Two plastic housings stand side by side and must be joined for good on the assembly line, by a push and with no tool. Two of your parts do it for each pair: 400,000 a year.

The housings' touching faces are the datum. Into each face runs a square hole, 3.3 mm wide at the face and narrowing to 3.15 mm at a depth of 7 mm, where it opens into free space. A round recess, 7 mm across and 1.1 deep, surrounds each hole. The faces have to close flat on each other, with nothing between them.

Live parts at 1000 V are inside, so metal is unwelcome. The joint sees handling and fitting to a rail but no steady load. Temperature: -30 to +70 °C.

With no metal wanted and one push to assemble, a double-ended snap clip does the job. I mould it in unfilled PA6 V0, which bends further than a glass-filled grade, in two plates parted in its middle.

A pair of prongs, each 1 mm thick, points into each housing. They measure 3.1 mm over their outer faces and pass the 3.15 mm end of the hole. Barbs 0.4 mm high catch behind it, with 0.15 mm of play. To pass, each prong bends 0.37 mm over about 6.45 mm: 1.5 x 1 x 0.37 / 6.45² = 1.3% strain. The 1.1 mm gap between the prongs leaves room for both. The catch faces are square, so the joint doesn't let go.

A collar 6 mm wide and 2 thick sits in the two recesses. It sets the depth and still lets the faces close.

The part in OpenSCAD (millimetres):

```openscad
// Ganging clip.

$fn = 96;

PLAY = 0.2;
RECESS_DEPTH = 1.1;
GANG_HOLE = 3.3;
GANG_DEPTH = 7;
PRONG_T = 1;
BARB = 0.4;
BARB_L = 1.3;
BARB_PLAY = 0.15;
CLIP_T = 3;
COLLAR_W = 6;
WEB = 0.5;     // half the thickness of the web between the prongs
ROOT_R = 0.4;  // fillet where a prong meets the web

outer = GANG_HOLE / 2 - 0.1;
catch = GANG_DEPTH + BARB_PLAY;
inner = outer - PRONG_T;
collar = RECESS_DEPTH - 0.1;

// One prong with its quarter of the collar, in the first quadrant.
module quarter() {
    steps = $fn / 4;
    root = [for (i = [0 : steps])
        let (a = 180 - 90 * i / steps)
        [WEB + ROOT_R + ROOT_R * cos(a), inner - ROOT_R + ROOT_R * sin(a)]];
    polygon(concat(
        [[0, 0], [WEB, 0]],
        root,
        [
            [catch + BARB_L, inner],
            [catch + BARB_L, outer - PLAY],
            [catch + 0.3, outer + BARB],
            [catch, outer + BARB],
            [catch, outer],
            [collar, outer],
            [collar, COLLAR_W / 2],
            [0, COLLAR_W / 2]
        ]
    ));
}

module half() {
    quarter();
    mirror([1, 0]) quarter();
}

linear_extrude(height = CLIP_T, center = true)
    union() {
        half();
        mirror([0, 1]) half();
    }
```
